This upright joins the two decks of a small line-following robot at the front and carries its circuit board.

Heights are from the lower deck's underside, x from the centre line.
- The lower deck is 3 mm thick and ends in a tongue 20 mm wide and 8 mm long, on which the part must be located sideways.
- The upper deck's underside is at 43 mm.
- One 2.5 × 16 mm wood screw enters from each deck on the centre line.
- The board hangs on the front face, on 2 mm spacers, by two 2.5 × 10 mm wood screws at x 12.9, height 14 and x -14.5, height 5.2.
- Two motor plugs reach sockets on the board's back from behind, at x ±10, height 32.7. Each needs a passage of 4.2 mm radius.
- The board is 39 mm wide, and the part should not show beside it.

Four screws enter this part from three directions, so it wants to be solid and easy to drill. A length of planed pine strip, 37 × 8 mm, gives that with a saw cut, one milling pass and a drill jig. At 37 mm it does not show beside the 39 mm board.

The block is 43 mm tall and reaches down to the lower deck's underside. A housing 20.2 mm wide and 3 mm high fits over the tongue with 0.2 mm of play, so the deck sets its sideways position. The legs beside the housing also put more wood under the low board screw, at 5.2 mm.

The deck screws have 1.7 mm pilots, 14.5 mm deep, from the housing's roof and from the top. The board's pilots go right through, which is simplest to drill. The plug passages are 9 mm holes, 0.3 mm larger in radius than the plug needs. They leave 4 mm of wood at each side.

The model, in build123d:

```python
"""Front block."""

from build123d import *

PLY = 3
DECK_Z = 10
POST_H = 40
BLOCK_W, BLOCK_T = 37, 8
TONGUE_W, TONGUE_PLAY = 20, 0.2  # the block is housed on a tongue of the lower deck
PLUG_HOLE_D = 9  # the motor plugs reach the board through the block
WOOD_PILOT_D = 1.7
PILOT_DEPTH = 14.5
BLOCK_H = POST_H + PLY
BOARD_Z = 4
BOARD_SCREWS = [(12.9, 20), (-14.5, 11.2)]
MOTOR_PADS = [(10, 38.7), (-10, 38.7)]
BLOCK_PILOTS = [(x, BOARD_Z + y - DECK_Z) for x, y in BOARD_SCREWS]
BLOCK_PLUG_HOLES = [(x, BOARD_Z + y - DECK_Z) for x, y in MOTOR_PADS]
UP = (Align.CENTER, Align.CENTER, Align.MIN)

with BuildPart() as block:
    Box(BLOCK_W, BLOCK_T, BLOCK_H, align=UP)
    Box(TONGUE_W + TONGUE_PLAY, BLOCK_T, PLY, align=UP, mode=Mode.SUBTRACT)
    with Locations((0, 0, PLY), (0, 0, BLOCK_H)):
        Hole(WOOD_PILOT_D / 2, PILOT_DEPTH)
    with Locations(Plane.XZ):
        with Locations(*BLOCK_PILOTS):
            Hole(WOOD_PILOT_D / 2)
        with Locations(*BLOCK_PLUG_HOLES):
            Hole(PLUG_HOLE_D / 2)

result = block.part
```
